We need a seal between a die-cast joint housing and its cap, 3,000 a year, against dust and splashes to IP54.

The housing is a tube 121 mm across, cut off at 15° to square. The land on its cut rim is 3.1 to 3.8 mm wide, measured square to the tube's axis. The cap's ledge, 2.2 to 3.1 mm wide by the same measure, stops 2.2 mm above the rim along the tube's axis, and its skirt surrounds the seal at 121.4 mm across, seen along the axis. A circuit board inside reaches 54 mm from the axis. Only three screws pull the cap down, so the seal must yield easily. Both faces are as cast and painted. The cap is opened for service and closed again on the same seal.

Painted castings are not flat enough for a thin hard gasket, and three screws cannot press one evenly. Foam 3 mm thick, squeezed to 2.2 × cos 15° = 2.1, gives 0.9 mm to take up the unevenness at little force.

The rim is a slanted cut, so the seal is an oval: 120.6 mm by 120.6 / cos 15° = 124.9 mm. A round ring of 120.6 mm would fall 2.1 mm short at each end of the long axis. The strip is 3 mm wide, about the width of the land at its narrowest, and the cap's ledge presses on at least 2 mm of that. At its foot the outside stays 0.4 mm inside the skirt. The foam stands square to the slanted rim, so at the rim's lowest point its upper edge leans out by 2.1 × sin 15° = 0.5 mm and touches the skirt, where it gives way. It is flat with one outline inside and one outside, so a steel-rule die cuts it from sheet in a stroke.

CAD program (build123d, mm):

```python
"""Large cap gasket, flat as cut, with its long axis along x. Its z is square to the slanted rim, so 15 degrees off the tube's axis."""

import math
from build123d import *

RIM_SLANT = 15
CAP_FOAM = 3
SEAL_WIDTH = 4
CLIP_PLAY = 0.1
CLIP_LAND = 1.2
WAVE_WASHER, SPIGOT = 1, 2
STAR_LIFT = 5
STAR = 1.5
NUT = 4
LINING = 0.5
PRESSURE_RING = 0.8
READER = (10, 18, 3)
READER_GAP = 0.5
LOWER_SPACER, ENCODER_PLATE, UPPER_SPACER, BOARD = 14, 2, 10, 1.6
TAIL_FLANGE = (0.75, 0.8)


class Module:
    """The sizes of one joint module."""


def module(**sizes):
    """A module from its sizes, with the stations along its axis that follow from them."""
    s = Module()
    vars(s).update(sizes)
    s.branch_end = s.seat + s.recess
    s.nose = s.front - 2
    s.spline_back = s.flange + s.spline
    s.outer_front = s.spline_back + 1
    s.brim_front = s.outer_front + s.bearing_width
    s.brim_back = s.brim_front + s.brim
    s.shoulder = s.brim_back + s.front_plate
    s.cam_back = s.spline_back + 1
    s.front_bearing_at = s.shoulder - 1.5 - s.front_bearing[2]
    s.front_bearing_back = s.front_bearing_at + s.front_bearing[2]
    s.clip_groove = s.clip[0] + CLIP_PLAY
    s.seal_at = s.front_bearing_at - s.clip_groove - CLIP_LAND - SEAL_WIDTH
    s.tube_seat = s.flange - s.nose_seal[2] - 0.5
    s.stator_at = s.shoulder + 1.5
    s.stator_back = s.stator_at + s.stator_length
    s.rotor_at = s.stator_at + (s.stator_length - s.rotor_length) / 2
    s.sleeve_end = s.stator_back + 0.5 + SPIGOT
    s.rear_bearing_at = s.sleeve_end + WAVE_WASHER
    s.back = s.rear_bearing_at + s.rear_bearing[2]
    s.tail_r = s.rear_bearing[0] / 2
    s.star_at = s.back + STAR_LIFT
    s.pressure_at = s.star_at - LINING - PRESSURE_RING
    s.clutch_at = s.pressure_at - s.clutch[4]
    s.shaft_end = s.star_at + STAR + NUT
    s.plate_at = s.back + LOWER_SPACER
    s.plate_top = s.plate_at + ENCODER_PLATE
    s.plate_r = s.pin_r + 4.5
    s.tail_top = s.plate_top + TAIL_FLANGE[1]
    s.hub_at = s.plate_top + READER[2] + READER_GAP
    s.board_at = s.plate_top + UPPER_SPACER
    s.tube_end = s.board_at + BOARD + 1
    return s


LARGE = module(
    name="Large", centre=78, seat=62.5, recess=4, barrel_r=60.5, branch_r=58, blend=4, front=14, nose_r=57.5, barb=0.6, arch=32, rim=127,
    cap_top=162, cap_round=7, cap_wall=2.5, ring_at=10.5, standoff_r=50, standoff=50, cap_screw=12, board_r=54, spacer_r=45,
    lip_r=56, lip=5.5, neck_r=42, coupling=(12, 49.5, 5, 14), keyhole=9.8,  # screws: count, radius, thread, length
    lock=("ISO4026", 3, 6), lock_height=1.7,
    rib=2.6, rib_rings=(16, 36), boss=8.5, window=(22, 33), pocket_round=2,
    flange=12, spline=10, spline_r=42.5, flex_r=31.2, race_r=45, bearing_width=20, brim=3, gear_r=55,  # size 25 hat-type gear
    output_screws=(16, 38.5, 4, 25), gear_screws=(12, 51, 4, 35), cam_screws=(6, 16.2, 3, 12), rear_screws=(4, 50.5, 3, 16), cam_web=6,
    front_plate=5, hub_r=28, front_bearing=(35, 47, 7), rear_bearing=(25, 37, 7), tail_bearing=(17, 23, 4), abutment=18.7, clip=(1.5, 2.3, 0.6),  # clip: thick, wide, sunk
    seal=(40, 50), nose_seal=(25, 32, 4), spline_ring=(67, 1), brim_ring=(93, 1),
    pin=(5, 10, 12), spring=(0.4, 7, 6.5), spring_sink=0.5, spoke=4,  # pin: shank, head, length; spring: wire, outside, free length
    stator_r=42.5, stator_length=39, rotor_r=26.5, rotor_bore=15, rotor_length=28, shaft_bore=10, lead_r=38,
    clutch=(30.5, 46.5, 0.6, 2, 1.75), clutch_free=2.1, lining=(30, 46), shim=(30, 42),  # springs: bore, outside, thickness, count, fitted height
    web=4.5, wall_r=55.5, sleeve_r=46.8, spigot_r=40.5, rear_plate_r=55.5, pin_r=34, magnet_r=(19, 23), motor_socket_r=43.5, motor_socket_x=0,
    tube_r=8.5, tube_bore=7, tube_flange_r=22.5, tube_screw_r=19, bus_y=6.5, bus_in=19, bus_out=32, bridge=(25, 2.6),  # bridge: span, off the axis
    bus_power=(32, 6.5, 0), phases="UVW",  # x of the outer socket, y of both, and how the inner one and the motor's are turned
    power_pins={"+48V": 2, "GND": 1},  # pin 1 of an XT30 is its minus
    ratio=121, rated=125, peak=207, speed=150,
)
s = LARGE

stretch = 1 / math.cos(math.radians(RIM_SLANT))
with BuildPart() as part:
    with BuildSketch():
        for r, mode in ((s.barrel_r - 0.2, Mode.ADD), (s.barrel_r - 0.2 - CAP_FOAM, Mode.SUBTRACT)):
            Ellipse(r * stretch, r, mode=mode)
    extrude(amount=CAP_FOAM)

result = part.part
```
